This is the lid of a robot's equipment box, and it carries a sensor mast, a screen and the foot of an arm. Positions are from the middle of its rear edge: forward, then to the left.

- The box is 524 mm wide. Its rear corners are cut off by 92 mm along and 82 mm across. A sloping hood begins at 723.
- M6 threads in the box: 22/±120; 118, 274, 579 and 699/±244; under the arm 504 and 654/±75.
- Two 4 mm dowels place the arm: 619.5/0 and 558.8/35.1.
- Mast: M6 from below at 148 and 358/±102, and a cable collar for a 70 mm hole at 233/0.
- Screen: M5 from below at 101/±30.
- A sponge strip seals the rim, so the lid must stay flat between screws up to 305 mm apart along the sides and 488 mm across the front.
- Inside that strip, sponge rings round the arm's threads, patches under the dowel holes and sealing washers on the screws from below keep water out.
- Top face no more than 5 mm above the box; 5 kg at most; rain; 40 a year.

The lid must be stiff for its weight. At 5 kg a steel sheet of this size would be 1.7 mm thick. A 4 mm aluminium plate weighs 3.9 kg and is about four times as stiff in bending, so it keeps the sponge pressed between screws 305 mm apart. Across the front the corner screws are 488 mm apart, but the arm's screws, 68 mm behind that edge, hold the lid down between them; from those to the corner screws it is 175 mm.

It is a flat blank of 5052-H32, cut by laser with all its holes and with 2 mm corners. It ends 1 mm short of the hood.

The fourteen holes over the box's threads are 7 mm for M6 screws, because a welded box doesn't hold its threads to a tenth. The mast's holes are 6.6 mm and the screen's 5.5 mm. The arm's place must be repeatable, so its two dowel holes are cut small and reamed to 4.1 mm after painting, as paint would close them on the dowels, and the screws beside them only clamp. The long edges are brushed before painting, since hands meet them whenever the lid is lifted.

The part in CadQuery (millimetres):

```python
"""Deck. x runs forward and y to the left from the robot's middle, z up from the ground; the middle of the rear edge is at x = -423, y = 0."""

from math import cos, radians, sin
import cadquery as cq

CLEAR = {2.5: 2.7, 3: 3.4, 4: 4.5, 5: 5.5, 6: 6.6, 8: 9.0, 10: 11.0}  # ISO 273
BOX_Y = 262  # half the width
DECK_Z = 600
DECK_T = 4
BOX_TOP = DECK_Z - DECK_T
SIDE_X = (-331, 357)
REAR_END = (-423, 180)  # x and half width of the end face
HOOD_X = 300
DECK_SCREWS = [(x, s * y) for x, y in ((-401, 120), (-305, 244), (-149, 244), (156, 244), (276, 244)) for s in (-1, 1)]
MAST_SCREWS = [(x, s * 102) for x in (-275, -65) for s in (-1, 1)]
MAST_WAY = (-190, 0)
MAST_WAY_D = 70
STAND_SCREWS = [(-322, s * 30) for s in (-1, 1)]
ARM_X = 156
ARM_BOLT = 75
FOOT_PCD = 81
FOOT_PINS = (0, 120)
DECK_PIN_HOLE = 4.1


def foot_pins(x):
    return [(x + FOOT_PCD / 2 * cos(radians(a)), FOOT_PCD / 2 * sin(radians(a))) for a in FOOT_PINS]


CROSS_TUBE_X = (ARM_X - ARM_BOLT, ARM_X + ARM_BOLT)

THREAD_BOSSES = DECK_SCREWS + [(x, s * ARM_BOLT) for x in CROSS_TUBE_X for s in (-1, 1)]

tip, w = REAR_END
deck = (
    cq.Workplane("XY", origin=(0, 0, BOX_TOP))
    .polyline([(SIDE_X[0], -BOX_Y), (tip, -w), (tip, w), (SIDE_X[0], BOX_Y), (HOOD_X - 1, BOX_Y), (HOOD_X - 1, -BOX_Y)])
    .close()
    .extrude(DECK_T)
    .edges("|Z")
    .fillet(2)
)
deck = (
    deck.faces(">Z")
    .workplane(origin=(0, 0, DECK_Z))
    .pushPoints(THREAD_BOSSES)
    .hole(CLEAR[6] + 0.4)
    .pushPoints(foot_pins(ARM_X))
    .hole(DECK_PIN_HOLE)
    .pushPoints(MAST_SCREWS)
    .hole(CLEAR[6])
    .pushPoints(STAND_SCREWS)
    .hole(CLEAR[5])
    .pushPoints([MAST_WAY])
    .hole(MAST_WAY_D)
)

result = deck
```
